Lower half of a toy robot's drive case. Datum: seam z 0, centreline x 0, y aft.

- Shafts lie across, on the seam. At y 4, two motors back to back: cans 20.1 x 15.1 x 25 mm, fronts at x ±27.5, bosses 6.15 mm (front) and 10 mm (tail). At y 16 and 28, 2 mm pins from x 17 to 35. At y 40, journals of 3 and 8 mm; tooth force 8.4 N. At y 16, 28 and 40, gears up to 19.6 mm across, between x 19.3 and 33.1 on each side.
- Cell 37 x 20 x 8 mm, centred at y -20; its three 1 mm wires pass aft under the motors.
- Board 1.6 mm thick, y 14 to 58, x ±15.5, but ±26.5 aft of y 50.5; underside at z -5; screws at (-12, 26) and (12, 46). Rear openings: charging plug x -7.5, switch 7.5, lead -21, lamps 21.
- Lid: 2.2 mm screws from below at (±12, -37) and (±32, 56.2).
- Room: x ±36.1, but ±28.3 ahead of y -28.1; y -45 to 61; down to z -13.

Indoors; 50,000 a year.

All shafts lie on the seam, so each bearing can be a half round in a rib, open upward. Gears, pins and motors drop in, and the mould needs no slides. The base is ABS, injection moulded, with 1.5 mm walls and 0.6 degrees of draft.

The case is 71.8 mm wide and narrows to 55.8 mm at the nose, to fit the room there. It is 11.9 mm deep, 10.4 mm inside.

Ribs seat the motors by their bosses and stop their flats from turning. The pin seats are 2.02 mm; the journals have 0.2 mm of play.

Ribs fence the cell. Behind it, a channel 1.1 mm wide and 4.8 mm deep holds the three wires on edge, one above the other, clear of the motors.

Two bosses and six rests carry the board, so pushing in a plug doesn't bend it. Four tubes take the case screws, with 1.8 mm under each head. The two rear tubes are cut off flat inside the rear wall. Fully round, they would stand up to 0.11 mm out of it near its foot, which is an undercut of 0.06 mm in the mould. The rear openings are notches from the seam, formed by the core.

CAD program (FreeCAD, mm):

```python
"""Drive base."""

import math

import FreeCAD as App
import Part
from FreeCAD import Vector

U = 8  # length of the ribs before and behind the cell
DRAFT = 0.6
PLAY = 0.1  # clearance
WALL = 1.5
FRAME_X = 32
DRIVE_Y = 40
CASE_X, NOSE_X, NOSE_Y, SHOULDER_Y, TAIL_Y, CASE_H = 35.9, 27.9, -43.9, -27.9, 59.9, 11.9
ROOM_H = CASE_H - WALL
MODULE = 0.5
PINION = 10
WHEEL = 38
CENTRES = MODULE * (PINION + WHEEL) / 2
SECOND_Y, FIRST_Y, MOTOR_Y = (DRIVE_Y - k * CENTRES for k in (1, 2, 3))
GEAR_IN, GEAR_OUT = 19.3, 33.1  # the gears run between these x
GEAR_PIN_D, GEAR_PIN_L, GEAR_PIN_X = 2, 18, 17
JOURNAL_IN, JOURNAL_OUT = 3, 8
MOTOR_FLATS = 15.1
MOTOR_L = 25
MOTOR_X = 27.5
MOTOR_NOSE, MOTOR_TAIL = (6.15, 1.7), (10, 2.3)  # its two bearing bosses: diameter and length
CELL = (37, 20, 8)
CELL_Y = -20
SCREW_D = 2.2
SCREW_L = 6.5
SCREW_HEAD = 4.2
PILOT = 1.7
SCREW_FLOOR = 1.8
SPIGOT = 1  # a screw boss enters its well in the other half by this much
CASE_SCREWS = [(x, y) for s in (1, -1) for x, y in ((12 * s, -37), (FRAME_X * s, 56.2))]
BOARD_T = 1.6
BOARD_Y = 36
BOARD_Z = -5
BOARD_SCREWS = [(-12, -10), (12, 10)]
BOARD_RESTS = [(0, 20), (-14, 12), (14, -20.5), (-14, -20.5), (21, 20), (-25, 20)]
USB_X, SWITCH_X, PORT_W, PORT_DOWN = -7.5, 7.5, 13, -5.3  # a port takes a USB-C plug, 12.35 x 6.5
SOCKET_X = -21
SOCKET = (9.9, 7.6, 4.8)
LAMP_X = 21
PIPE_W = 6
PIPE_T = 2.2
WIRE_D = 1
CHANNEL_Y = (-5.5, 8)
CHANNEL_TOP = -5.6


def turned(profile):
    """A solid of revolution from (radius, height) corners."""
    points = [Vector(r, 0, h) for r, h in profile]
    face = Part.Face(Part.makePolygon(points + points[:1]))
    return face.revolve(Vector(0, 0, 0), Vector(0, 0, 1), 360)


def pillar(d, root, tip):
    """A round boss or core pin that narrows from its root to its tip."""
    height = abs(tip - root)
    lean = height * math.tan(math.radians(DRAFT))
    return Part.makeCone(d / 2, d / 2 - lean, height, Vector(0, 0, root), Vector(0, 0, tip - root))


def block(length, width, root, tip, draft=DRAFT):
    """A rib, pad or pocket that narrows from its root to its tip."""
    lean = abs(tip - root) * math.tan(math.radians(draft))
    wires = []
    for height, less in ((root, 0), (tip, lean)):
        x, y = length / 2 - less, width / 2 - less
        wires.append(Part.makePolygon([Vector(-x, -y, height), Vector(x, -y, height), Vector(x, y, height),
                                       Vector(-x, y, height), Vector(-x, -y, height)]))
    return Part.makeLoft(wires, True, True)


def case_plan(inset, height):
    """The outline of the case at a height above the seam, drawn in by the draft."""
    lean = height * math.tan(math.radians(DRAFT))
    inset += lean
    corners = [(NOSE_X - inset, NOSE_Y + inset), (NOSE_X - inset, SHOULDER_Y + inset), (CASE_X - inset, SHOULDER_Y + inset), (CASE_X - inset, TAIL_Y - inset)]
    corners += [(-x, y) for x, y in reversed(corners)]
    points = [Vector(x, y, height) for x, y in corners]
    radii = [1 - lean, 1 + lean, 1 - lean, 1 - lean]  # the shoulder is an inside corner
    radii += radii[::-1]
    arcs = []
    for i, (corner, radius) in enumerate(zip(points, radii)):
        back = (points[i - 1] - corner).normalize() * radius
        ahead = (points[(i + 1) % len(points)] - corner).normalize() * radius
        middle = corner + (back + ahead) * (1 - math.sqrt(0.5))
        arcs.append((corner + back, middle, corner + ahead))
    edges = []
    for i, arc in enumerate(arcs):
        edges.append(Part.LineSegment(arcs[i - 1][2], arc[0]).toShape())
        edges.append(Part.Arc(*arc).toShape())
    return Part.Wire(edges)


def case_solid(inset, height):
    return Part.makeLoft([case_plan(inset, 0), case_plan(inset, height)], True, True)


def case_half():
    """The case from the seam up: shell, motor cradles and the half seats of the gears."""

    def rib(x, y, length, width, tip=0):
        return [block(length, width, ROOM_H + 0.2, tip).translated(Vector(s * x, y, 0)) for s in (1, -1)]

    def seat(y, d, start, end):
        return [Part.makeCylinder(d / 2, end - start, Vector(s * start, y, 0), Vector(s, 0, 0)) for s in (1, -1)]

    ribs, seats = rib(MOTOR_X + 0.8, MOTOR_Y, 1.4, 11), seat(MOTOR_Y, MOTOR_NOSE[0] + PLAY / 2, MOTOR_X, MOTOR_X + 2)
    ribs += rib(MOTOR_X - MOTOR_L - 0.8, MOTOR_Y, 1.4, 14)
    seats += seat(MOTOR_Y, MOTOR_TAIL[0] + PLAY, 0.5, MOTOR_X - MOTOR_L)
    for side in (1, -1):  # the motor's flats lie between these
        ribs += rib(12, MOTOR_Y + side * (MOTOR_FLATS / 2 + 0.8), 6, 1.4, 3.5)
    for y in (FIRST_Y, SECOND_Y):
        ribs += rib(GEAR_IN - 1.75, y, 3.2, 5) + rib(GEAR_OUT + 1.15, y, 2, 5)
        seats += seat(y, GEAR_PIN_D + 0.02, GEAR_PIN_X - 0.05, GEAR_PIN_X + GEAR_PIN_L + 0.05)
    ribs += rib(GEAR_IN - 1.75, DRIVE_Y, 3.2, 6) + rib(GEAR_OUT + 1.15, DRIVE_Y, 2, 12)
    seats += seat(DRIVE_Y, JOURNAL_IN + 0.2, 15, 20) + seat(DRIVE_Y, JOURNAL_OUT + 0.2, 30, 40)
    shell = case_solid(0, CASE_H).cut(case_solid(WALL, ROOM_H))
    return shell.multiFuse(ribs).removeSplitter().cut(seats)


def screw_boss(root, tip):
    """A boss, and the pilot hole of the tapping screw that enters at its tip."""
    return pillar(5, root, tip), pillar(PILOT + 0.05, tip, tip + math.copysign(SCREW_L - BOARD_T + 0.6, root - tip))


def screw_well(outside):
    """The tube that a case screw goes down, its bore, and the recess for the other half's boss."""
    seam, head = -SPIGOT, -SPIGOT - SCREW_FLOOR
    bore = turned([(0, outside), (SCREW_HEAD / 2 + 0.4, outside), (SCREW_HEAD / 2 + 0.25, head), (SCREW_D / 2 + 0.15, head),
                   (SCREW_D / 2 + 0.15, seam), (2.45, seam), (2.55, 0), (0, 0)])
    return pillar(7.4, outside + 1, 0), bore


def case_ports():
    """Notches in the rear wall, down from the seam: USB-C plug, power switch, the eye lead's socket and the light pipe."""
    seat = BOARD_Z + BOARD_T
    ports = [(USB_X, PORT_W, PORT_DOWN), (SWITCH_X, PORT_W, PORT_DOWN), (SOCKET_X, SOCKET[0] + 0.6, seat - 0.2),
             (LAMP_X, PIPE_W + 0.3, -PIPE_T - PLAY)]
    return [block(width, 4.4, 0, depth, 3).translated(Vector(x, TAIL_Y, 0)) for x, width, depth in ports]


def placed(shape, spots, y0=0):
    """A copy of the shape at each (x, y) spot."""
    return [shape.translated(Vector(x, y0 + y, 0)) for x, y in spots]


floor = -ROOM_H - 0.2
tube, bore = screw_well(-CASE_H)
boss, pilot = screw_boss(floor, BOARD_Z)
rests = placed(pillar(2.6, floor, BOARD_Z), BOARD_RESTS, BOARD_Y)
cell_pocket = placed(block(1.4, 12, floor, -4), [(s * (CELL[0] / 2 + 0.9), CELL_Y) for s in (1, -1)])
cell_pocket += placed(block(U, 1.4, floor, -4), [(x, CELL_Y + s * (CELL[1] / 2 + 0.9)) for s in (1, -1) for x in (9, -9)])
channel, channel_l = Vector(0, sum(CHANNEL_Y) / 2, 0), CHANNEL_Y[1] - CHANNEL_Y[0]

# the rear ones end in the middle of the wall, so that they don't stand out of it
behind = Part.makeBox(2 * CASE_X, U, 2 * CASE_H, Vector(-CASE_X, TAIL_Y - WALL / 2, -CASE_H))
tubes = [t.cut(behind) for t in placed(tube, CASE_SCREWS)]

base = case_half().mirror(Vector(0, 0, 0), Vector(0, 0, 1))
base = base.multiFuse([*rests, *cell_pocket, *tubes, *placed(boss, BOARD_SCREWS, BOARD_Y),
                       block(WIRE_D + 2.8, channel_l, floor, CHANNEL_TOP).translated(channel)]).removeSplitter()
base = base.cut(block(WIRE_D + PLAY, channel_l + 1, CHANNEL_TOP, -ROOM_H).translated(channel))
base = base.cut([*case_ports(), *placed(bore, CASE_SCREWS), *placed(pilot, BOARD_SCREWS, BOARD_Y)])

result = base.removeSplitter()
Part.show(result)
```
